To drive a platform cart by hand, a person holds a small controller in one palm and moves its joystick with the thumb; this part is the body round that joystick. The stick has a 22 mm threaded barrel with a nut 26 mm across flats and reaches 18 mm below the top face, in whose centre it stands. A flat floor, 48 x 65 mm with holes for 2.9 mm screws 36 x 53 mm apart, closes the underside, and a 4 mm lead leaves through one short end in a snap-in grip that needs an 8 mm hole with flats 7.3 mm apart in a wall of 1.6 mm. Expect drops onto concrete; 100 are wanted each year.

The case must fit a palm and survive falls. PA12 is tough, and printing it in powder needs no mould for 100 a year.

It is an open shell, 48 x 65 mm like its floor and 24.5 mm deep, with 2.5 mm walls. The depth leaves 6.5 mm under the joystick for wires. The joystick's 22.3 mm hole is in the middle of the top, and its nut tightens from inside.

The four corners are filled out into bosses with 2.3 mm pilot holes, 9 mm deep, for the floor's screws. They also stiffen the corners, which tend to hit the ground first.

The lead's hole is in a short end, 16 mm below the top face. Its flats stop the grip from turning. A 12 mm recess inside thins the wall there from 2.5 to 1.6 mm, so that the grip can snap in. The upright edges are rounded by 4 mm, with a 1 mm chamfer round the top. Drops remain to be tested.

The part in CadQuery (millimetres):

```python
"""Controller case, drawn upside down: its top face is z = 0, and its open underside faces +z."""

import cadquery as cq

OPERATOR_HOLE = 22.3
BOSS_D = 10
PILOT = 2.3
HAND, HAND_WALL, HAND_R, HAND_SCREWS = (48, 65, 28), 2.5, 4, (36, 53)
HAND_FLOOR, HAND_LEAD = 3.5, 9
RELIEF_HOLE, RELIEF_FLATS, RELIEF_WALL = 8, 7.3, 1.6  # strain relief bushing


def shell(width, length, depth, wall, radius, screws):
    """An open box on z = 0 with a boss in each corner."""
    box = cq.Workplane("XY").rect(width, length).extrude(depth).edges("|Z").fillet(radius)
    bosses = (
        cq.Workplane("XY", origin=(0, 0, wall))
        .rarray(width, length, 2, 2)
        .rect(width - screws[0] + BOSS_D, length - screws[1] + BOSS_D)
        .extrude(depth)
        .edges("|Z")
        .fillet(BOSS_D / 2)
    )
    room = (
        cq.Workplane("XY", origin=(0, 0, wall))
        .rect(width - 2 * wall, length - 2 * wall)
        .extrude(depth)
        .cut(bosses)
    )
    return box.cut(room)


depth = HAND[2] - HAND_FLOOR
case = (
    shell(HAND[0], HAND[1], depth, HAND_WALL, HAND_R, HAND_SCREWS)
    .faces("<Z")
    .edges()
    .chamfer(1)
    .faces("<Z")
    .workplane(origin=(0, 0, 0))
    .hole(OPERATOR_HOLE)
    .faces(">Z")
    .workplane(origin=(0, 0, 0))
    .rarray(HAND_SCREWS[0], HAND_SCREWS[1], 2, 2)
    .hole(PILOT, 9)
)

outlet = cq.Workplane("XZ", origin=(0, HAND[1] / 2, HAND[2] - HAND_LEAD - 3))
# the flats keep the cord grip from turning
relief = (
    outlet.circle(RELIEF_HOLE / 2)
    .extrude(HAND_WALL)
    .intersect(outlet.rect(RELIEF_HOLE, RELIEF_FLATS).extrude(HAND_WALL))
)
recess = outlet.workplane(offset=RELIEF_WALL).circle(12 / 2).extrude(HAND_WALL)

result = case.cut(relief).cut(recess)
```
